Four grooved steel rollers carry the carriage of a small linear slide, two on each side, and this part is the track they run on. It lies in a vee groove along the side of a 195 mm long aluminium base, whose lips are closed onto it, and a plate is screwed flat against each end of that base. The rollers' grooves are made for a 6 mm round and touch it at two points 60 degrees apart, with up to 166 N at one contact. They roll over it eight hours a day in a workshop, and are run on from one end at assembly. The yearly need is 3,000.

Small rolling contacts under 166 N, repeated all day, would soon mark a soft bar, so the surface must be hard. Bought shafting, hardened, ground and chromed to 6 mm, already has the diameter, finish and corrosion protection. It only needs cutting.

The length is 194.4 mm. Centred in the 195 mm base, the rod stops 0.3 mm short of each end, so the plates seat on the base and not on the rod. The vee and its lips hold it along the whole length, and it needs no holes or threads.

Both ends get a 0.5 mm chamfer, made on the grinder because the skin is hard. It helps the rod into its groove and lets the rollers climb on without catching an edge.

CAD program (FreeCAD, mm):

```python
"""Guide rod."""

import FreeCAD as App
import Part
from FreeCAD import Vector

STROKE, OVERRUN = 100, 1.4  # the working stroke, and the way from each of its ends to the stop
COUPLING_END = 22
FLANGE_T = 8
BEARING_PROUD = 0.2  # how far a bearing stands out of the plate at one end of the base
RETAINER_T = 1
STOP_GAP = 1
CARRIAGE_L = 60
BASE_L = COUPLING_END + STOP_GAP + FLANGE_T + CARRIAGE_L + STROKE + 2 * OVERRUN + RETAINER_T + BEARING_PROUD
ROD_D = 6
ROD_EDGE = 0.5
ROD_L = BASE_L - 0.6

rod = Part.makeCylinder(ROD_D / 2, ROD_L)
rim_edges = [e for e in rod.Edges if isinstance(e.Curve, Part.Circle)]
rod = rod.makeChamfer(ROD_EDGE, rim_edges)

result = rod
Part.show(result)
```
